A suction pad must rock 12° in every direction on the end of its stem while it carries a sheet. You are designing the stem's end, with z = 0 at the centre of rocking. From above, the stem's M16 thread reaches 16 mm below a spring cup whose underside lies at z = 20. The pad holds the part from above in a spherical socket of 18.2 mm radius, with a round mouth of 29.4 mm at z = 16, and supports it from below in a 118° cone. The pull is up to 1,010 N, doubled in the proof test. The part is tightened to 20 N m before the pad's lower half is fitted, so only its underside is free for a tool. Quantity: 1,600 a year.

The socket's 18.2 mm radius calls for a 36 mm ball, which leaves 0.2 mm of play.

Rocking sets the neck. At 22 mm it touches the 29.4 mm mouth at 12.2°, just past the 12° required, so it cannot be thicker. Round the M16 thread it keeps a 3 mm wall, and the proof load gives 2,020 N / 179 mm² = 11 MPa there. The neck ends at z = 20 to clamp the spring cup. The thread is 20 mm deep, 4 mm more than the stem uses, so the stem never bottoms.

The underside is cut flat at z = -17. That flat is 12 mm across and, with the pad level, lies inside the ring, 18.5 mm across, on which the ball touches the cone. At 12° of rock its edge just crosses that ring on one side and leaves a gap of 0.02 mm there; the rest of the ring still bears. It gives a 6 mm hexagon socket its mouth for the tightening key.

Neck, thread and ball are turned from C45 bar in one chucking, which keeps them concentric. The part is parted off at the flat, then broached and zinc-plated.

The model, in CadQuery:

```python
"""Ball head."""

import math
import cadquery as cq

M16 = (16, 2)
BEAM_Z = 215
BEAM_SLEEVE = 90
ARM = 50
ARM_Z = BEAM_Z - BEAM_SLEEVE / 2 - ARM / 2
GUIDE_HALF = 17
GUIDE_DROP = 13  # the stem's guide bushes are centred so far below the crossarm's middle
GUIDE_Z = ARM_Z - GUIDE_DROP
BUSH_FLANGE = 3
CUP_FLANGE = 4
LOWER_SPRING = 57
LOW_SEAT_Z = GUIDE_Z - GUIDE_HALF - BUSH_FLANGE
LOW_CUP_Z = LOW_SEAT_Z - LOWER_SPRING
BALL_D = 36
BALL_Z = 31
NECK_D = 22
NECK_TOP = LOW_CUP_Z - CUP_FLANGE - BALL_Z  # above the ball's centre
BALL_TAP_DEPTH, BALL_DRILL_DEPTH, BALL_FLAT, BALL_KEY = 20, 25, 17, 6


def point_depth(d, angle=118):
    return d / 2 / math.tan(math.radians(angle / 2))


def blind_thread(thread, at, tapped, drilled):
    """A tapped hole down from at, with the drill's longer hole and point under it."""
    d, core = thread[0], thread[0] - thread[1]
    return (
        cq.Workplane("XZ", origin=at)
        .polyline([(0, 0), (d / 2, 0), (d / 2, -tapped), (core / 2, -tapped), (core / 2, -drilled), (0, -drilled - point_depth(core))])
        .close()
        .revolve(360, (0, 0), (0, 1))
    )


head = (
    cq.Workplane("XZ")
    .moveTo(0, -BALL_FLAT)
    .lineTo(math.sqrt((BALL_D / 2) ** 2 - BALL_FLAT**2), -BALL_FLAT)
    .threePointArc((BALL_D / 2, 0), (NECK_D / 2, math.sqrt((BALL_D / 2) ** 2 - (NECK_D / 2) ** 2)))
    .lineTo(NECK_D / 2, NECK_TOP)
    .lineTo(0, NECK_TOP)
    .close()
    .revolve(360, (0, 0), (0, 1))
)
head = head.cut(blind_thread(M16, (0, 0, NECK_TOP), BALL_TAP_DEPTH, BALL_DRILL_DEPTH))

# for the key that tightens it on the stem
key = (
    cq.Workplane("XY", origin=(0, 0, -BALL_FLAT))
    .polygon(6, BALL_KEY / math.cos(math.pi / 6))
    .extrude(BALL_FLAT)
)

result = head.cut(key)
```
